Each jaw of a gripper slides in the housing's slot and carries a finger. Datum: middle of the finger face, x outward, z into the slot. 1,000 a year.

- Slot: 17 mm wide, roof at z 12.3.
- Guide: a row of five 3.5 mm balls on each side, centres at y ±8.1, z 7. Their cages are 22.4 mm long and 0.6 mm thick, with a rib 2 mm high and 1.5 mm thick that reaches into the races, and shift 3 mm along the jaw. Worst ball: 569 N at 45°.
- Drive: a hardened lever tip, 5 mm round and 6 mm wide, at x 0. It moves between z 4.4 and 8.0 and pushes the jaw inward with up to 400 N to grip, and outward to open it. Its arm leans in from a pivot at z 21, x -11.8 to -5.8.
- Finger: M4 screws at x 6.5 and -7.5, reaching z 7.0 and 7.7, with centring sleeves 6.5 mm across that enter 1.4 mm.
- End stops: M2 at z 4.6; y ±4.7 on the outer end, ±4.2 on the inner.

The races and the lever's pocket need a hard skin, while threads and thin walls should stay tough. So the jaw is milled from 16MnCr5 with grinding stock, case-hardened with its threads masked, and ground. The lever's tip alone presses with 0.418 × √(400 × 206,000 / (6 × 2.5)) = 980 MPa.

It is 25.6 mm long: cage, 3 mm of shift and 0.2 mm to spare. At 15.4 mm wide it leaves 0.8 mm on each side for the cages, and at 12 mm high it clears the roof by 0.3 mm. The side races are gothic arches that touch the balls at 45°, with lead-ins at both ends.

The tip's pocket is 5.12 mm wide, so the lever has 0.12 mm of play, and its floor at z 1.7 clears the tip. Above z 8.6 a recess 20.6 mm long gives the arm room to lean. Below it the M4 threads still have about 7 mm. Floor edges are rounded 0.5 mm against quench cracks.

The part in CadQuery (millimetres):

```python
"""Jaw."""

import math

import cadquery as cq

FINE_LEAD = 0.2  # lead-in at the mouth of a thread or shallow seat
TAP_DRILL = {2: 1.6, 4: 3.3, 5: 4.2}
M2_CLEAR = 2.8
M2_THREAD, M2_DRILLED = 4.6, 6
BALL_D, BALL_Y, BALL_Z = 3.5, 8.1, 4.5  # BALL_Z is from the housing's underside, which lies JAW_PROUD above the finger face
RACE_R, CONTACT_ANGLE = 0.52 * BALL_D, math.radians(45)  # each flank's radius, and where the ball touches it
FLANK = cq.Vector(math.cos(CONTACT_ANGLE), math.sin(CONTACT_ANGLE)) * (RACE_R - BALL_D / 2)  # from a flank's centre to the ball's
RACE_LEAD_D, RACE_LEAD_OUT = 6, 2.15  # a spherical lead-in at each end, its centre so far beyond the end
JAW_L, JAW_W, JAW_H, JAW_PROUD, JAW_CHAMFER = 25.6, 15.4, 12, 2.5, 0.3
TIP_POCKET_W, TIP_POCKET_L, TIP_POCKET_FLOOR, TIP_POCKET_R = 5.12, 9.6, 1.7, 1.6
ARM_RECESS_L, ARM_RECESS_FLOOR, ARM_RECESS_R = 20.6, 8.6, 3.1
QUENCH_R = 0.5  # at the floors of both pockets
FINGER_SCREW_D, LONG_SCREW_X = 4, 6.5
SHORT_SCREW_X = -7.5
FINGER_SCREWS = [(LONG_SCREW_X, 0), (SHORT_SCREW_X, 0)]
SLEEVE_D = 6.5
SLEEVE_SEAT = 1.5
OUTER_SCREW_Y = 4.7
STOP_SCREW_Z = 4.6
INNER_SCREW_Y = 4.2  # closer, so that the jaw takes its stops one way round only
RACE_Z = JAW_PROUD + BALL_Z


def ball_race(length, y, z, side):
    """A gothic arch along x, on that side of the balls at y, z, with its lead-ins."""
    lower, upper = [
        cq.Workplane("YZ", origin=(-length / 2, y - side * FLANK.x, z - flank * FLANK.y))
        .circle(RACE_R)
        .extrude(length)
        for flank in (1, -1)
    ]
    groove = lower.intersect(upper)
    for end in (-1, 1):
        centre = (end * (length / 2 + RACE_LEAD_OUT), y, z)
        groove = groove.union(cq.Workplane("YZ", origin=centre).sphere(RACE_LEAD_D / 2))
    return groove


def pocket(length, width, floor, r):
    """A pocket's volume, from its floor up, with rounded corners and floor edges."""
    return (
        cq.Workplane("XY", origin=(0, 0, floor))
        .box(length, width, JAW_H, centered=(True, True, False))
        .edges("|Z")
        .fillet(r)
        .faces("<Z")
        .edges()
        .fillet(QUENCH_R)
    )


def stop_screws(y):
    return [(y, STOP_SCREW_Z), (-y, STOP_SCREW_Z)]


OUTER_SCREWS, INNER_SCREWS = stop_screws(OUTER_SCREW_Y), stop_screws(INNER_SCREW_Y)

jaw = (
    cq.Workplane("XY")
    .box(JAW_L, JAW_W, JAW_H, centered=(True, True, False))
    .edges("|X")
    .chamfer(JAW_CHAMFER)
)
for side in (-1, 1):
    jaw = jaw.cut(ball_race(JAW_L, side * BALL_Y, RACE_Z, -side))
jaw = jaw.cut(pocket(ARM_RECESS_L, TIP_POCKET_L, ARM_RECESS_FLOOR, ARM_RECESS_R))
jaw = jaw.cut(pocket(TIP_POCKET_W, TIP_POCKET_L, TIP_POCKET_FLOOR, TIP_POCKET_R))

underside = cq.Plane(origin=(0, 0, 0), xDir=(1, 0, 0), normal=(0, 0, -1))
jaw = (
    jaw.copyWorkplane(cq.Workplane(underside))
    .pushPoints(FINGER_SCREWS)
    .cboreHole(FINGER_SCREW_D, SLEEVE_D, SLEEVE_SEAT)
    .faces("<Z")
    .edges("%CIRCLE")
    .chamfer(FINE_LEAD)
)

for end, face, screws in ((1, ">X", OUTER_SCREWS), (-1, "<X", INNER_SCREWS)):
    end_plane = cq.Plane(origin=(end * JAW_L / 2, 0, 0), xDir=(0, end, 0), normal=(end, 0, 0))
    jaw = (
        jaw.copyWorkplane(cq.Workplane(end_plane))
        .pushPoints(screws)
        .cboreHole(TAP_DRILL[2], 2, M2_THREAD, M2_DRILLED)
        .faces(face)
        .edges("%CIRCLE")
        .edges(cq.selectors.RadiusNthSelector(0))  # the screw holes, not the races' lead-ins
        .chamfer((M2_CLEAR - 2) / 2)
    )

result = jaw
```
